On a small indoor rover, this body holds a 200 g phone upright between its own foot, with a 1 mm pad, and a sprung jaw. From the deck's top at the body's M3 screw, which has a 6.5 mm bush with a 10 x 1 mm flange, x is forward and z up: a 3.3 mm deck hole is at y 9, and screw heads 7.6 mm across and 2.2 high at (5.5, ±18.5). The jaw's 3 mm rods, at x -3.5, y ±20.5, slide up 30 mm and bend forward at z 66.5 with a 3.5 mm radius; the jaw's underside is at z 63.3 when shut, over x 12 to 20.7. Each rod has a 6 x 5 mm nut, from z 3.5 when shut, a 4.6 mm spring and a 5 x 2 mm guide bush. The springs give 14 N together, and users pull the jaw with 40 N, 23 mm ahead of the rods; 50 a year.

Deep stepped bores in a piece needed fifty times a year rule out a mould, so it is printed in PA12 powder.

Two columns, 8.2 mm across, house the rods. Each bore is 6.4 mm wide up to z 38.5, where a step stops the nut after 30 mm, and 5.2 mm above that for spring and guide. Both are open below, so nuts and springs go in from there. A 1.2 mm roof holds the guide. The 40 N pull twists the 9.5 x 3 mm ledge beside each column with 20 x 21 = 420 N mm, about 18 MPa in shear, which needs a test.

Ribs 3.5 mm wide stiffen the columns, and their grooved tops receive the wire's bends when the jaw shuts.

The foot is a U with 6.5 mm bars, 3 mm thick. Its underside at z 3 clears the screw heads by 0.8 mm.  A 3 mm peg in the deck's second hole stops the body turning.

The part in FreeCAD (millimetres):

```python
"""Clamp body."""

import math

import FreeCAD as App
import Part
from FreeCAD import Vector

RIGHT, LEFT = -1, 1
SIDES = (RIGHT, LEFT)
PLATE_T = 2
CLAMP_BASE_X = (-6.5, 4)
CLAMP_BASE_H = 6
CLAMP_BOSS_D = 13
COLUMN_X, COLUMN_Y, COLUMN_D, COLUMN_Z = -3.5, 20.5, 8.2, (3, 63)
BACK_X, BACK_W = 3, 3.5  # the ribs that stiffen the columns
SADDLE_GROOVE = 0.5  # the wire lands in a groove on top of each rib when the jaw shuts
INNER_RIB = (2.5, 2)
FOOT_X = 21
FOOT_W = 42
FOOT_BAR = 6.5
FOOT_CORNER = 8
FOOT_Z = (3, 6)
PEG_D, PEG_Y = 3, 9
BUSH_D = 6.5
BUSH_FLANGE = (10, 1)
JAW_TRAVEL, WIRE_D, WIRE_BEND = 30, 3, 3.5
WIRE_NOSE_X = 23.5
NUT_BORE, SPRING_BORE, ROD_HOLE, COLUMN_ROOF = 6.4, 5.2, 3.6, 1.2
ROD_NUT_H = 5
ROD_NUT_SET = 0.5


def rounded_front(x, y, r):
    """A face from BACK_X to x, 2 * y wide, with its front corners rounded."""
    up = Vector(0, 0, 1)
    return Part.Face(Part.Wire([
        Part.makeLine(Vector(BACK_X, -y, 0), Vector(x - r, -y, 0)),
        Part.makeCircle(r, Vector(x - r, r - y, 0), up, 270, 360),
        Part.makeLine(Vector(x, r - y, 0), Vector(x, y - r, 0)),
        Part.makeCircle(r, Vector(x - r, y - r, 0), up, 0, 90),
        Part.makeLine(Vector(x - r, y, 0), Vector(BACK_X, y, 0)),
        Part.makeLine(Vector(BACK_X, y, 0), Vector(BACK_X, -y, 0)),
    ]))


def foot_outline():
    """The U that the phone stands on."""
    outer = rounded_front(FOOT_X, FOOT_W / 2, FOOT_CORNER)
    inner = rounded_front(FOOT_X - FOOT_BAR, FOOT_W / 2 - FOOT_BAR, 1.5)
    return outer.cut(inner).Faces[0]


def saddle():
    """The top of a rib, which fills the inside of the wire's bend; origin at the centre of that bend."""
    crest, play = WIRE_BEND - WIRE_D / 2 + SADDLE_GROOVE, 0.1
    front = BACK_X - COLUMN_X - WIRE_BEND
    y = -BACK_W / 2
    c = crest * math.sqrt(0.5)
    start, top = Vector(-crest, y, 0), Vector(0, y, crest)
    profile = Part.Wire([
        Part.Arc(start, Vector(-c, y, c), top).toShape(),
        Part.makeLine(top, Vector(front, y, crest)),
        Part.makeLine(Vector(front, y, crest), Vector(front, y, 0)),
        Part.makeLine(Vector(front, y, 0), start),
    ])
    seat = Part.Face(profile).extrude(Vector(0, BACK_W, 0))
    wire = Part.Face(Part.Wire(Part.makeCircle(WIRE_D / 2 + play, Vector(0, 0, WIRE_BEND + play), Vector(1, 0, 0))))
    seat = seat.cut(wire.extrude(Vector(WIRE_NOSE_X, 0, 0)))
    return seat.cut(wire.revolve(Vector(0, 0, 0), Vector(0, -1, 0), 90))


foot, seat = foot_outline(), saddle()
columns = [Vector(COLUMN_X, s * COLUMN_Y, COLUMN_Z[0]) for s in SIDES]
height, rear = COLUMN_Z[1] - COLUMN_Z[0], CLAMP_BASE_X[0]

base_w = FOOT_W - 2 * FOOT_BAR
body = Part.makeBox(CLAMP_BASE_X[1] - rear, base_w, CLAMP_BASE_H, Vector(rear, -base_w / 2, 0))
# only the front half of the boss stands out of the base
boss = Part.makeCylinder(CLAMP_BOSS_D / 2, CLAMP_BASE_H, Vector(0, 0, 0), Vector(0, 0, 1), 180)
boss = boss.rotated(Vector(0, 0, 0), Vector(0, 0, 1), -90)
parts = [
    boss,
    Part.makeBox(BACK_X - rear, FOOT_W, CLAMP_BASE_H - COLUMN_Z[0], Vector(rear, -FOOT_W / 2, COLUMN_Z[0])),
    foot.translated(Vector(0, 0, FOOT_Z[0])).extrude(Vector(0, 0, FOOT_Z[1] - FOOT_Z[0])),
]
for s, column in zip(SIDES, columns):
    parts.append(Part.makeBox(BACK_X - COLUMN_X, BACK_W, height, column - Vector(0, BACK_W / 2, 0)))
    parts.append(seat.translated(Vector(COLUMN_X + WIRE_BEND, s * COLUMN_Y, COLUMN_Z[1])))
    rib = Vector(COLUMN_X - INNER_RIB[0] / 2, s * (COLUMN_Y - COLUMN_D / 2) - INNER_RIB[1] / 2, COLUMN_Z[0])
    parts.append(Part.makeBox(INNER_RIB[0], INNER_RIB[1], height, rib))
    parts.append(Part.makeCylinder(COLUMN_D / 2, height, column))
body = body.multiFuse(parts).removeSplitter()

for column in columns:
    for d, depth in ((NUT_BORE, ROD_NUT_SET + ROD_NUT_H + JAW_TRAVEL), (SPRING_BORE, height - COLUMN_ROOF), (ROD_HOLE, height + WIRE_BEND)):
        body = body.cut(Part.makeCylinder(d / 2, depth, column))
    body = body.cut(Part.makeCone(NUT_BORE / 2 + 0.3, NUT_BORE / 2, 0.5, column))

peg_h = PLATE_T - 0.2
peg = Part.makeCylinder(PEG_D / 2, peg_h, Vector(0, PEG_Y, -peg_h))
peg = peg.makeChamfer(0.4, [e for e in peg.Edges if abs(e.CenterOfMass.z + peg_h) < 0.01])
body = body.fuse(peg)

body = body.cut(Part.makeCylinder(BUSH_D / 2 - 0.02, CLAMP_BASE_H + 2, Vector(0, 0, -1)))
body = body.cut(Part.makeCylinder(BUSH_FLANGE[0] / 2 + 0.1, BUSH_FLANGE[1] + 1, Vector(0, 0, CLAMP_BASE_H - BUSH_FLANGE[1])))

result = body.removeSplitter()
Part.show(result)
```
